- Joins a round air duct to the inlet tube of a blower.
- Datum: the tube's axis.
- Duct flange: flat, 255 mm bore, eight M6 bolts equally spaced on a 290 mm circle, with nuts and 12 mm washers on the fan side.
- Inlet tube: 255 mm inside, 259 mm outside, steel, square-cut end. The part is fixed to that end.
- Air enters at about 11 m/s; steps in the bore are unwelcome.
- A fitter may push 250 N sideways on the joint.
- Eight bolts of the inlet cover stand on a 344 mm circle behind it, and a socket must reach them from the front.
- 400 a year, indoors, damp.

The duct fixes the bolt circle, which leaves bore, rim and thickness to choose. I make the bore 255 mm, equal to the tube's inside, and butt the ring on the tube's end. Air then meets no step, and the weld sits outside in the corner.

Eight 7 mm holes pass the M6 bolts. Their washers reach in to a 139 mm radius, 9.5 mm clear of the tube, which leaves room for the weld. On the outside the rim ends at 316 mm, 9.5 mm beyond the holes. The cover bolts behind stand at 172 mm radius, 14 mm outside the rim, so a slim socket passes straight in.

The ring is mild steel, 4 mm thick. That is twice the tube's wall, to stay flat beside the weld and between bolts 111 mm apart. Laser cutting makes it complete.

The model, in CadQuery:

```python
"""Inlet flange."""

import cadquery as cq

PLATE = 4
DUCT_HOLE_D = 7
INLET_D = 255
INLET_FLANGE_D = 316
INLET_PCD = 290
INLET_HOLES = 8

result = (
    cq.Workplane("XY")
    .circle(INLET_FLANGE_D / 2)
    .circle(INLET_D / 2)
    .polarArray(INLET_PCD / 2, 0, 360, INLET_HOLES)
    .circle(DUCT_HOLE_D / 2)
    .extrude(PLATE)
)
```
